Lower half of a small robot's gear case, 100,000 a year. Datum: x, y from the upright 3 mm output shaft, which passes down through it; z from the floor.

It closes a round well of radius 29, rim at z 30, with screws at (33.4, 0), (-37, 16) and (-32, -32). The upper half meets it at z 42.5; its screws are at (12, -13), (-26, 12), (-48, -28.5) and (-48, 5.7), where its ears sit at z 43.3. All the screws are 2.6 mm self-tapping. The gear room reaches under a pulley's peg that stands on the upper half at (7.5, 9.4).

Gears up to 18.7 mm across turn on 2 mm pins at (-19.5, -11.4) and (-13.5, -1), feet at z 31, and on a 2.2 mm shaft at (-7.5, 9.4), foot at z 30. Their undersides: z 40, 36.5, 33; the output gear's hub, 32.15.

The motor, 20.1 wide, 15.1 high, 25 long, lies along x at y -11.4, z 42.5, face at x -34; end bosses 6.15 and 10.

A wheel carrier slides underneath at radius 15 to 16.6, pressing up 5 N. Greased.

One ABS moulding does three jobs: it closes the well, locates every gear axis and gives the carrier a flat track. A 2 mm plate from z 30 to 32 covers the well. A ring under it drops 1.5 mm into the well with 0.15 mm of play, so the case centres itself before the three screws go in.

The split passes through the motor's axis, so the motor is laid in and the upper half closes over it. Two ribs bear the can, and half-round notches take its end bosses.

All pin and shaft seats are formed by pins in one mould half, which keeps their centres true. Three posts of stepped height end 0.15 mm under their gears. The two pin seats are blind and leave 1 mm of plate. The 2.2 mm shaft's hole goes right through, so an anvil can back the shaft in a press. A boss lengthens the output shaft's bearing to 3.5 mm.

CAD program (CadQuery, mm):

```python
"""Lower half of the gearbox. The output shaft stands at (0, 92) here, so y is 92 more than in the brief; x and z are the same."""

from math import asin, cos, degrees, radians, sin, tan
import cadquery as cq


def lean(height, draft=1):
    """How far a face with that draft falls back over its height."""
    return abs(height) * tan(radians(draft))


def polar(radius, angle, centre=(0, 0)):
    return (centre[0] + radius * cos(radians(angle)), centre[1] + radius * sin(radians(angle)))


WALL, THIN, RIB, BLEND = 2, 1.6, 1.2, 0.6
DRAFT, PIN_DRAFT = 1, 0.6
PLAY = 0.2
END_PLAY = 0.15
PILOT_D = 2.1
CLEAR_D = 2.9
BOSS_D = 5.5
AXLE_D = 3
SWIVEL, DRIVE_WELL_R = (0, 92), 29
MODULE = 0.5
PINION_TEETH = 12
WHEEL_TEETH = 36
PULLEY_TEETH = 30
CENTRES = MODULE * (PINION_TEETH + WHEEL_TEETH) / 2
TAKE_OFF_ANGLE, TRAIN_ANGLE = 90 + degrees(asin(MODULE * PULLEY_TEETH / 2 / CENTRES)), 240
TAKE_OFF = polar(CENTRES, TAKE_OFF_ANGLE, SWIVEL)
SECOND = polar(CENTRES, TRAIN_ANGLE, TAKE_OFF)
FIRST = polar(CENTRES, TRAIN_ANGLE, SECOND)
TWIN = (-TAKE_OFF[0], TAKE_OFF[1])
GEARBOX_Z = 30
SPLIT_Z = 42.5
GEAR_ROOM_R = 11
THRUST_Z = 28.5
GEAR_FLOOR_Z = GEARBOX_Z + WALL
LEVEL = 3.5
TAKE_OFF_Z = 33
SECOND_Z = TAKE_OFF_Z + LEVEL
FIRST_Z = TAKE_OFF_Z + 2 * LEVEL
PIN_D = 2
PIN_Z = 31
TAKE_OFF_D = 2.2
CASE_SCREWS = [(12, 79), (-26, 104), (-48, 63.5), (-48, 97.7)]
EAR_Z = 43.3
GEARBOX_LUGS = [(33.4, 92), (-37, 108), (-32, 60)]
MOTOR_NOSE_D = 6.15
MOTOR_TAIL_D = 10
DRIVE_MOTOR_SIZE, MOTOR_L = (20.1, 15.1), 25
MOTOR_X = FIRST[0] - 14.5
TAG_PITCH = 14


def raised(outline, z0, z1, draft=DRAFT, blend=0):
    """Extrudes a plan outline from z0 up or down to z1, narrowing by the draft; blend rounds the edges at z1."""
    feature = outline.extrude(abs(z1 - z0), taper=draft)
    if blend:
        feature = feature.faces(">Z").edges().fillet(blend)
    if z1 < z0:
        feature = feature.mirror("XY")
    return feature.translate((0, 0, z0))


def post(spots, root, tip, d, draft=PIN_DRAFT):
    """Round bosses or holes that measure d at the tip and widen toward the root."""
    wide = d / 2 + lean(tip - root, draft)
    cone = cq.Solid.makeCone(wide, d / 2, abs(tip - root), cq.Vector(0, 0, root), cq.Vector(0, 0, tip - root))
    return cq.Workplane("XY").pushPoints(spots).eachpoint(lambda loc: cone.moved(loc))


def cylinder(spots, z0, z1, d):
    return cq.Workplane("XY", origin=(0, 0, z0)).pushPoints(spots).circle(d / 2).extrude(z1 - z0)


def cross_hole(y, z, x0, x1, d):
    return cq.Workplane("YZ", origin=(x0, y, z)).circle(d / 2).extrude(x1 - x0)


def hull(points, radius):
    """A convex polygon, grown by a radius."""
    return cq.Workplane("XY").polyline(points).close().offset2D(radius)


def gear_room(grow):
    return hull([FIRST, SWIVEL, TWIN, TAKE_OFF], GEAR_ROOM_R + grow)


def motor_room(front, rear, grow):
    """The motor's part of the gearbox, between two distances ahead of the motor's face."""
    corner = 0.5
    return (
        cq.Workplane("XY")
        .moveTo(MOTOR_X + (front + rear) / 2, FIRST[1])
        .rect(front - rear - 2 * corner, DRIVE_MOTOR_SIZE[0] + 0.6 - 2 * corner)
        .offset2D(corner + grow)
    )


foot = THIN + lean(SPLIT_Z - GEAR_FLOOR_Z)
motor_z = SPLIT_Z - DRIVE_MOTOR_SIZE[1] / 2

# Plate that closes the drive well, with a pilot ring and the output shaft's boss; the carrier's runners slide under it
plate = hull(
    [SWIVEL, GEARBOX_LUGS[1], (MOTOR_X - MOTOR_L, FIRST[1] + 9), (MOTOR_X - MOTOR_L, FIRST[1] - 17), GEARBOX_LUGS[2]], 5
)
pilot_ring = (
    cq.Workplane("XZ", origin=(SWIVEL[0], SWIVEL[1], 0))
    .polyline([
        (DRIVE_WELL_R - 1.6, GEARBOX_Z),
        (DRIVE_WELL_R - 1.6, THRUST_Z),
        (DRIVE_WELL_R - 0.5, THRUST_Z),
        (DRIVE_WELL_R - END_PLAY, GEARBOX_Z),
    ])
    .close()
    .revolve(360, (0, 0, 0), (0, 1, 0))
)
box = (
    raised(plate, GEARBOX_Z, GEAR_FLOOR_Z, 0)
    .union(cylinder([SWIVEL], GEARBOX_Z, GEAR_FLOOR_Z, 2 * (DRIVE_WELL_R + WALL)))
    .union(cylinder([GEARBOX_LUGS[0]], GEARBOX_Z, GEAR_FLOOR_Z, 10))
    .union(pilot_ring)
    .union(cylinder([SWIVEL], THRUST_Z, GEARBOX_Z, 7))
    .cut(cylinder(GEARBOX_LUGS, GEARBOX_Z, GEAR_FLOOR_Z, CLEAR_D))
)

# Walls, motor bed and screw bosses
box = (
    box.union(raised(gear_room(foot), GEAR_FLOOR_Z, SPLIT_Z))
    .union(raised(motor_room(8, -MOTOR_L, foot), GEAR_FLOOR_Z, SPLIT_Z))
    .cut(raised(gear_room(0), SPLIT_Z, GEAR_FLOOR_Z, DRAFT, BLEND))
    .cut(raised(motor_room(10, THIN + END_PLAY, 0), SPLIT_Z, GEAR_FLOOR_Z))
    .cut(raised(motor_room(END_PLAY, -MOTOR_L - END_PLAY, 0), SPLIT_Z, GEAR_FLOOR_Z, PIN_DRAFT))
)

# Seats for the motor's two bosses, and the gap for its tags
box = (
    box.cut(cross_hole(FIRST[1], SPLIT_Z, MOTOR_X - 1, MOTOR_X + 3, MOTOR_NOSE_D + END_PLAY))
    .cut(cross_hole(FIRST[1], SPLIT_Z, MOTOR_X - MOTOR_L - 3, MOTOR_X - MOTOR_L + 1, MOTOR_TAIL_D + END_PLAY))
    .cut(cq.Workplane("XY", origin=(MOTOR_X - MOTOR_L - 1, FIRST[1], SPLIT_Z)).box(4, TAG_PITCH + 4, 3))
)

ribs = (
    cq.Workplane("XY", origin=(0, 0, GEAR_FLOOR_Z))
    .pushPoints([(MOTOR_X - x, FIRST[1]) for x in (5, 20)])
    .rect(RIB, 12)
    .extrude(motor_z - GEAR_FLOOR_Z)
)
box = box.union(ribs).union(post(CASE_SCREWS, GEAR_FLOOR_Z, EAR_Z, BOSS_D))

# Pilot holes for self-tapping screws, with a lead-in
box = (
    box.cut(post(CASE_SCREWS, EAR_Z, GEAR_FLOOR_Z, PILOT_D - 2 * lean(GEAR_FLOOR_Z - EAR_Z, PIN_DRAFT)))
    .cut(post(CASE_SCREWS, EAR_Z, EAR_Z - 0.4, PILOT_D - 0.2, 45))
)

# Seats of the gears' pins and shafts. The 2.2 mm shaft ends flush with the plate's underside, so that an anvil backs it in the press
box = (
    box.union(post([FIRST], GEAR_FLOOR_Z, FIRST_Z - END_PLAY, 4.6))
    .union(post([SECOND], GEAR_FLOOR_Z, SECOND_Z - END_PLAY, 4.4))
    .union(post([TAKE_OFF], GEAR_FLOOR_Z, TAKE_OFF_Z - END_PLAY, 4.6))
    .cut(post([FIRST, SECOND], FIRST_Z, PIN_Z, PIN_D))
    .cut(cylinder([TAKE_OFF], GEARBOX_Z, TAKE_OFF_Z, TAKE_OFF_D + PLAY))
    .cut(cylinder([SWIVEL], THRUST_Z, GEAR_FLOOR_Z, AXLE_D + PLAY))
)

result = box
```
